The debris basket of a pool robot has a 0.18 mm mesh on its sides. A second layer, to catch part of what passes the mesh, is wanted outside it on each of the two long sides.
- It lies in a recess 224.2 mm wide and 136.8 mm high, flat against the mesh.
- A clip-on frame shuts the recess and leaves 3 mm between itself and the mesh.
- Water flows outward through it, at 15 cubic metres an hour over all four sides of the basket.
- The owner takes it out, rinses it and puts it back, wet, many times a season. It should go in either way round.
- Chlorinated water.
- 80,000 a year.

I use an open-celled, reticulated polyether polyurethane foam of 60 pores an inch: it catches fines through its depth, lets water pass, and can be rinsed out. The polyester kind, common in filters, breaks down in water. Chlorine slowly attacks polyether too, so the sheet is replaced when it starts to crumble.

The sheet is 5 mm thick and the frame presses it to 3 mm. That squeeze holds it against the mesh when the flow pushes it outward, and it needs no pins or glue. It measures 223.4 × 136 mm, which leaves a nominal 0.4 mm at each edge. Die-cut foam of this length scatters by a millimetre or more, and swells a little in water, so some sheets are slightly larger than the recess: they are soft enough to be patted in at the edges before the frame shuts. A small one still lies on the basket's solid rim, 6 mm wide round the windows, which leaves hardly any way round it.

With no holes and no marked side, it fits either way round. A plain rectangle wastes little sheet and is cut on a steel-rule die.

The part in FreeCAD (millimetres):

```python
"""Long foam."""

import FreeCAD as App
import Part
from FreeCAD import Vector

BASKET = (147, 242, 141)
BASKET_WALL = 2
FOAM = 5
MESH = 0.3
FOAM_PRESSED = 3
FRAME_THICK = 3.5
RECESS = MESH + FOAM_PRESSED + FRAME_THICK


def basket_faces():
    """The four sides as (turn, distance from the middle, half the width of the recess)."""
    a, b = BASKET[0] / 2 - RECESS, BASKET[1] / 2 - RECESS
    return [(0, a, b - BASKET_WALL), (90, b, a - BASKET_WALL), (180, a, b - BASKET_WALL), (270, b, a - BASKET_WALL)]


def sheet(length, width, thickness):
    """A die-cut rectangle."""
    cut = Part.makeBox(length, width, thickness, Vector(-length / 2, -width / 2, 0))
    corners = [e for e in cut.Edges if e.BoundBox.ZLength > thickness / 2]
    return cut.makeFillet(0.5, corners)


def filter_sizes(side):
    return 2 * basket_faces()[side][2] - 1, BASKET[2] - 2 * BASKET_WALL - 1


result = sheet(*filter_sizes(0), FOAM)
Part.show(result)
```
